Under the lower platen of a heat press, one piece spreads the clamp force into the frame. From the bed's centre, x forward and y across, the platen stands on four posts, 30 mm in diameter, at (0, ±122) and (±95, 0), each held by an M8 bolt from below. The frame offers two level tubes running along x, their tops at y = 37 to 67 on both sides, ending at x = 158. Stiffeners stand against the tubes' outer faces near x = -167 and x = 95 and reach out to y = ±137. The posts press down with 3.4 kN in all, half a million times. The platen above is 380 mm square and the piece should not show beyond it. Yearly need: 2,000, for indoor use.

The side posts decide this piece, because they stand 55 mm outside the tubes. With the load shared equally each carries 850 N. Over a strip about 140 mm wide, 5 mm thick, that bends the plate to 850 x 55 / 583 = 80 MPa, which suits mild steel S235. The two middle posts sit between the tubes, over a 74 mm span, and load it less.

I make the plate 335 x 280 mm. At 140 mm from the middle its edge carries the whole foot of each side post and covers the stiffeners. Its front edge ends with the tubes at x = 158.

The four bolt holes are 9 mm, which gives the M8 bolts room to find the platen's threads. Two 5 mm holes near the front corners let the welded frame hang in the coating line. The plate is laser cut in one pass, with no bends, then welded on and powder coated.

The model, in OpenSCAD:

```openscad
// Bed plate.

$fn = 96;

PLATE = 5;
CLEAR_8 = 9;
BED_X = [-177, 158];
BED_W = 280;
HANG_HOLE = [150, 122];
POST_X = 95;
POST_Y = 122;
POSTS = [[0, -POST_Y], [0, POST_Y], [-POST_X, 0], [POST_X, 0]];
CORNER_R = 6;
eps = 0.01;

module plate() {
    linear_extrude(PLATE)
        translate([(BED_X[0] + BED_X[1]) / 2, 0])
            offset(r = CORNER_R)
                square([BED_X[1] - BED_X[0] - 2 * CORNER_R, BED_W - 2 * CORNER_R], center = true);
}

module posts() {
    for (p = POSTS)
        translate([p[0], p[1], -eps])
            cylinder(d = CLEAR_8, h = PLATE + 2 * eps);
}

module hang_holes() {
    for (y = [HANG_HOLE[1], -HANG_HOLE[1]])
        translate([HANG_HOLE[0], y, -eps])
            cylinder(r = PLATE / 2, h = PLATE + 2 * eps);
}

difference() {
    plate();
    posts();
    hang_holes();
}
```
